Two of these halves, one turned 180 degrees about the upright axis, form the body of a robot that rolls along iced power lines, so 200 are needed a year. Measured from the wire's plane (x), mid-length (y) and the floor (z), it carries two wheels, 88 mm across and 60 wide with sides dished to 18.5 from their middle, at y ±57, z 346: one by a 6804 bearing with a 60 mm gear set outside it, the other by a 6000; a clamp drive and a motor on its outer face at x 38, the clamp's outboard bearing link on the end at y 140, a guide plate leaning 15 degrees whose inner face meets the floor at x 115.3, and striker, lifting seat and electronics box on top at z 405. Ice 60 mm across passes under the wheels, a bonding brush hangs from it at y 0, z 326, eight leads enter at y 0, z 343, the striker's four pass under the lifting seat to the box, and it bears 34 N m from the clamp and half of an 800 N lift, in rain and frost.

The bearing bores, the gear seat and the mounting faces must agree with each other, so I mill it in one piece from 6061 plate and anodise it. The wire's channel is cut to 32 mm from the mid-plane, which leaves a 6 mm wall and 2 mm beside the ice. The wheels nearly fill that channel, so the bearing bosses reach inward to 19 mm from the mid-plane, into the wheels' dished sides.

Below, a 7 mm skirt leans with the guide plate and is pocketed to 2.5 mm between its screws. It runs out to a thin tip that is let 1 mm into the plate, so a wire sliding up meets no step.

A chamber between the wheels takes the leads through a window of 19 by 25 mm, and has a drain. Since both halves are the same piece, each has two through holes and two threads for the M5 joining screws, and one tight and one sliding dowel hole.

The part in build123d (millimetres):

```python
"""Cheek. It is drawn on the -x side; the brief gives x as a distance from the wire's plane."""

import math
from build123d import *

PITCH = {2: 0.4, 2.5: 0.45, 3: 0.5, 4: 0.7, 5: 0.8, 6: 1, 8: 1.25}  # ISO 261 coarse
CLEAR = {2: 2.4, 2.5: 2.9, 3: 3.4, 4: 4.5, 5: 5.5, 6: 6.6, 8: 8.4}  # ISO 273
BEARINGS = {684: (4, 9, 4, 5.6), 625: (5, 16, 5, 8.5), 686: (6, 13, 5, 8.2), 6800: (10, 19, 5, 12.9), 6000: (10, 26, 8, 15.1),
            6804: (20, 32, 7, 23.8), 6805: (25, 37, 7, 28.8)}  # ISO 15 bore, outside, width; inner ring. All have C3 play and a grease for frost
LEAD = 0.4  # lead-in of seats and shaft ends
PRESS = 0.02  # a dowel is so much larger than its bore
BODY_END, BODY_SIDE, BODY_TOP = 140, 38, 405
CHANNEL_SIDE, CHANNEL_TOP, CHANNEL_COVE = 32, 360, 6
RIB_BOTTOM, WHEEL_ROOM = 326, 45
CLAMP_NOTCH_Y, CLAMP_NOTCH_Z = 93, 345
REBATE_Y, REBATE_SIDE, REBATE_Z = 55.4, 19.5, 397.5
CHAMBER_SIDE, SLOT_SIDE = 30, 11  # cable ways
CHAMBER = [(9.5, 329, 5.5), (9.5, 355, 6), (17, 374, 6), (36, 393, 5.5)]  # half of it
SLOT = [(22, 379, 6), (38, 390, 6), (52, 394, 5.5), (52, BODY_TOP + 1), (21, BODY_TOP + 1), (21, 402, 1)]  # half of it; it is roofed under the lifting seat
WINDOW = (19, 25, 343.5)  # width, height, middle
JOIN_SCREWS, JOIN_DOWEL, JOIN_SEAT = [(106, 386), (124, 386)], (115, 386), 12
ROOF_POCKET, ROOF_ENDS = [(62, 393.5, 5.5), (98.5, 393.5, 5.5), (98.5, 378, 3)], (-136, 126)  # lightening over each wheel, open below
DRAIN_X, DRAIN_D = 17, 3.5  # in the chamber's floor
BRUSH_SCREW_X = 11
SADDLE_X, SADDLE_YS = 31.5, (90, 110, 130)
SEAT_SCREW_X = 32
COVER_SCREW_X, COVER_SCREW_YS = 14.5, (21, 48)
LEAN, FOOT_X = 15, 115.3
SKIRT_T, SKIRT_LOW, SKIRT_TIP = 7, 248, 218  # the skirt runs out between the last two, so that the wire slides on
SKIRT_LIP = (1, 12)
SKIRT_POCKETS, SKIRT_POCKET_VS, SKIRT_FLOOR = [(32, 121), (-53, -32), (-18, 18)], (250, 292), 2.5  # lightening between the rows of screws
PLATE_SCREW_US = (128, 25, -25)
PLATE_SCREWS = [(u, 255 + 12 * k) for u in PLATE_SCREW_US for k in range(4)] + [(-60, 267), (-60, 279)]
AXLE_Y, AXLE_Z = 57, 346
HUB_END = 18.5
BOSS_FACE, BOSS_STEP, DRIVE_BOSS_R, IDLE_BOSS_R = 19, 25, (29.5, 33), 19  # the bosses reach into the wheel's dishes
IDLE_BEARING_Z, OUT_BEARING_Z = HUB_END + 0.2, 20.5
GEAR_D = 60
GEAR_Z = 27.5
GEAR_SCREW_R = 26.3
HOUSING_SCREW_R = 40.5
DRIVE_SCREW_ANGLES = range(0, 360, 40)
DUCT_HALF = 14
LEAD_COVER = dict(z=340, high=32, t=8.5, way=(13, 6))
PIVOT_X = 90
PIVOT_Z = 326
CAP_START = 38
CLAMP_BOLTS, CLAMP_DOWELS = [(65, 299), (85, 299), (85, 353)], [(75, 311), (85, 338)]  # y and z on the cheek
LINK_SCREWS = [(60, -43), (81, -57)]
LINK_DOWELS = [(81, -43), (60, -57)]
SIN, COS = math.sin(math.radians(LEAN)), math.cos(math.radians(LEAN))
PLATE = Plane((-FOOT_X, 0, 0), (0, -1, 0), (-COS, 0, SIN))
DRIVE = Plane((0, -AXLE_Y, AXLE_Z), (0, -1, 0), (-1, 0, 0))
CLAMP = Plane((-PIVOT_X, 0, PIVOT_Z), (1, 0, 0), (0, 1, 0))
KNEE_Z = (FOOT_X - BODY_SIDE) * COS / SIN


def housed(size):
    """The bore for a bearing. Only the 684s sit in steel, M6; aluminium shrinks in frost, so there it is G7, and the ring is bonded or slides."""
    return BEARINGS[size][1] + (-0.005 if size == 684 else 0.02)


def polar(radius, angles, centre=(0, 0)):
    return [(centre[0] + radius * math.cos(math.radians(a)), centre[1] + radius * math.sin(math.radians(a))) for a in angles]


def mirrored(half):
    """A whole outline from its right half."""
    return [*half, *[(-p[0], *p[1:]) for p in half[::-1] if p[0]]]


def up(z):
    return Plane.XY.offset(z)


def down(z):
    """The plane at z seen from below; x stays and y turns round."""
    return Plane((0, 0, z), (1, 0, 0), (0, 0, -1))


def Outline(points, mode=Mode.ADD):
    """A closed outline in the open sketch. A third number rounds that corner; if negative, it chamfers it."""
    corners = []
    for k, p in enumerate(points):
        here, size = Vector(*p[:2]), p[2] if len(p) > 2 else 0
        back, on = ((Vector(*points[i % len(points)][:2]) - here).normalized() for i in (k - 1, k + 1))
        half = math.radians(back.get_angle(on)) / 2
        reach = size / math.tan(half) if size > 0 else -size
        crown = here + (back + on).normalized() * (size / math.sin(half) - size) if size > 0 else None
        corners.append((here + back * reach, crown, here + on * reach))
    edges = []
    for (a, crown, b), after in zip(corners, corners[1:] + corners[:1]):
        if crown:
            edges.append(Edge.make_three_point_arc(a, crown, b))
        edges += [Edge.make_line(p, q) for p, q in [(a, b)] * (not crown) + [(b, after[0])] if (p - q).length > 1e-6]
    face = Face(Wire(edges))
    add(face if face.normal_at().Z > 0 else -face, mode=mode)


def Holes(plane, spots, *steps, lead=0):
    """Stepped holes below the plane; each step is a diameter and the depth at which it ends."""
    points, top = [(0, 0), (steps[0][0] / 2 + lead, 0)], lead
    for d, depth in steps:
        points += [(d / 2, top), (d / 2, depth)]
        top = depth
    section = Face(Wire.make_polygon([(r, 0, -z) for r, z in dict.fromkeys([*points, (0, top)])]))
    with Locations(plane), Locations(*spots):
        add(Solid.revolve(section, 360, Axis.Z), mode=Mode.SUBTRACT)


def Tapped(plane, spots, m, depth):
    """Blind threads, drilled three pitches deeper."""
    Holes(plane, spots, (m, depth), (round(m - PITCH[m], 2), depth + 3 * PITCH[m]))


def Countersunk(plane, spots, m, depth):
    Holes(plane, spots, (CLEAR[m], depth), lead=(2.24 * m + 0.1 - CLEAR[m]) / 2)


SADDLE_HOLES = [(-SADDLE_X, way * y) for y in SADDLE_YS for way in (1, -1)]
COVER_HOLES = [(-COVER_SCREW_X, way * y) for y in COVER_SCREW_YS for way in (1, -1)]
EDGE_THREADS = [(up(BODY_TOP), SADDLE_HOLES, 4, 11), (up(BODY_TOP), [(-SEAT_SCREW_X, 0)], 5, 8), (up(BODY_TOP), COVER_HOLES, 3, 6), (CLAMP.offset(BODY_END), LINK_SCREWS, 4, 9.5)]
RIB_T, LINK_DOWEL = CHAMBER[0][1] - RIB_BOTTOM, (4, 14)


def Spans(us, vs, radius):
    """A rounded rectangle over each span of u, in the open sketch."""
    for u0, u1 in us:
        with Locations(((u0 + u1) / 2, sum(vs) / 2)):
            RectangleRounded(u1 - u0, vs[1] - vs[0], radius)


LEAD_COVER_Y = (DUCT_HALF + CAP_START) / 2
LEAD_COVER_SCREWS = [(LEAD_COVER_Y, LEAD_COVER["z"] + way * (LEAD_COVER["high"] / 2 - 4.5)) for way in (1, -1)]

def side(s):
    return Plane.YZ.offset(-s)

outside = DRIVE.offset(BODY_SIDE)
flank = Plane((-BODY_SIDE, 0, 0), (0, -1, 0), (-1, 0, 0))
with BuildPart() as cheek:
    with BuildSketch(Plane.YZ):
        Outline([(-BODY_END, KNEE_Z), (CLAMP_NOTCH_Y, KNEE_Z), (CLAMP_NOTCH_Y, CLAMP_NOTCH_Z, 8), (BODY_END, CLAMP_NOTCH_Z), (BODY_END, BODY_TOP), (-BODY_END, BODY_TOP)])
    extrude(amount=-BODY_SIDE)
    chamfer(cheek.edges().filter_by(Axis.Y).group_by(Axis.Z)[-1].sort_by(Axis.X)[0], 1)
    for way in (1, -1):  # the wire's channel under each end
        with BuildSketch(Plane.XZ.offset(way * AXLE_Y)):
            Outline([(0, 0), (0, CHANNEL_TOP), (-CHANNEL_SIDE, CHANNEL_TOP, CHANNEL_COVE), (-CHANNEL_SIDE, 0)])
        extrude(amount=way * BODY_END, mode=Mode.SUBTRACT)
    with BuildSketch(Plane.YZ):
        Rectangle(2 * AXLE_Y, RIB_BOTTOM, align=(Align.CENTER, Align.MIN))
        with Locations((-AXLE_Y, AXLE_Z), (AXLE_Y, AXLE_Z)):
            Circle(WHEEL_ROOM)
    extrude(amount=-CHANNEL_SIDE, mode=Mode.SUBTRACT)
    with BuildSketch(Plane.YZ):
        for end in ROOF_ENDS:
            corners = [(ROOF_POCKET[0][0], AXLE_Z), *ROOF_POCKET, (abs(end), ROOF_POCKET[-1][1], 5.5), (abs(end), AXLE_Z)]
            Outline([(math.copysign(y, end), *rest) for y, *rest in corners])
    extrude(amount=CHANNEL_COVE - CHANNEL_SIDE, mode=Mode.SUBTRACT)
    with BuildSketch(side(BOSS_FACE)):
        with Locations((-AXLE_Y, AXLE_Z)):
            Circle(DRIVE_BOSS_R[0])
        with Locations((AXLE_Y, AXLE_Z)):
            Circle(IDLE_BOSS_R)
    extrude(amount=BOSS_FACE - CHANNEL_SIDE)
    with BuildSketch(side(BOSS_STEP)), Locations((-AXLE_Y, AXLE_Z)):
        Circle(DRIVE_BOSS_R[1])
    extrude(amount=BOSS_STEP - CHANNEL_SIDE)
    with BuildSketch(Plane.XZ.offset(BODY_END)):  # the skirt that carries the plate
        deep, high = SKIRT_LIP
        *lip, inner = (PLATE.from_local_coords((0, v, w)) for v, w in ((SKIRT_TIP + high, 0), (SKIRT_TIP + high, deep), (SKIRT_TIP, deep), (SKIRT_TIP, 0), (SKIRT_LOW, -SKIRT_T)))
        Outline([(-BODY_SIDE, KNEE_Z), *[(p.X, p.Z) for p in (*lip, inner)], (-CHANNEL_SIDE, inner.Z - (CHANNEL_SIDE + inner.X) * COS / SIN), (-CHANNEL_SIDE, KNEE_Z)])
    extrude(amount=-BODY_END - CLAMP_NOTCH_Y)
    with BuildSketch(PLATE):
        Spans(SKIRT_POCKETS, SKIRT_POCKET_VS, 5.5)
    extrude(amount=SKIRT_FLOOR - SKIRT_T, mode=Mode.SUBTRACT)
    for half, depth in ((CHAMBER, CHAMBER_SIDE), (SLOT, SLOT_SIDE)):  # cable ways
        with BuildSketch(Plane.YZ):
            Outline(mirrored(half))
        extrude(amount=-depth, mode=Mode.SUBTRACT)
    with BuildSketch(Plane.YZ):  # rebates for the keels under striker and box
        for way in (1, -1):
            Outline([(way * REBATE_Y, REBATE_Z, 3.5), (way * BODY_END, REBATE_Z), (way * BODY_END, BODY_TOP), (way * REBATE_Y, BODY_TOP)])
    extrude(amount=-REBATE_SIDE, mode=Mode.SUBTRACT)
    with BuildSketch(Plane.YZ), Locations((0, WINDOW[2])):
        RectangleRounded(*WINDOW[:2], 5.5)
    extrude(amount=-BODY_SIDE, mode=Mode.SUBTRACT)
    Holes(outside, [(0, 0)], (GEAR_D, BODY_SIDE - GEAR_Z), lead=LEAD)
    Holes(DRIVE.offset(GEAR_Z), [(0, 0)], (housed(6804), GEAR_Z - OUT_BEARING_Z), (29, GEAR_Z - BOSS_FACE), lead=LEAD)
    Holes(side(BOSS_FACE), [(AXLE_Y, AXLE_Z)], (housed(6000), IDLE_BEARING_Z + BEARINGS[6000][2] - BOSS_FACE), (22, 9), lead=LEAD)
    Tapped(DRIVE.offset(GEAR_Z), polar(GEAR_SCREW_R, range(45, 360, 90)), 2.5, 5.8)
    Holes(outside, polar(HOUSING_SCREW_R, DRIVE_SCREW_ANGLES), (2.5, BODY_SIDE - CHANNEL_SIDE))
    Holes(flank, [(-y, z) for y, z in JOIN_SCREWS], (9.5, BODY_SIDE - JOIN_SEAT), (CLEAR[5], BODY_SIDE))
    Tapped(Plane.YZ, [(-y, z) for y, z in JOIN_SCREWS], 5, 10)
    for way in (1, -1):  # each cheek grips one dowel and slides onto the other
        Holes(Plane.YZ, [(way * JOIN_DOWEL[0], JOIN_DOWEL[1])], (5 - way * PRESS, 8.5), lead=0.3)
    Countersunk(side(CHANNEL_SIDE), CLAMP_BOLTS, 5, BODY_SIDE - CHANNEL_SIDE)
    Holes(flank, [(-y, z) for y, z in CLAMP_DOWELS], (4 + PRESS, BODY_SIDE - CHANNEL_SIDE), lead=0.3)
    Holes(side(CHANNEL_SIDE), LEAD_COVER_SCREWS, (3, BODY_SIDE - CHANNEL_SIDE))
    for plane, spots, m, depth in EDGE_THREADS:
        Tapped(plane, spots, m, depth)
    Holes(CLAMP.offset(BODY_END), LINK_DOWELS, (LINK_DOWEL[0] - PRESS, LINK_DOWEL[1] / 2 + 0.5), lead=0.3)
    Holes(down(RIB_BOTTOM), [(-BRUSH_SCREW_X, 0)], (3, RIB_T + 1))
    Holes(down(RIB_BOTTOM), [(-DRAIN_X, 0)], (DRAIN_D, RIB_T + 1))
    Holes(PLATE, PLATE_SCREWS, (4, SKIRT_T + 0.5))

result = cheek.part
```
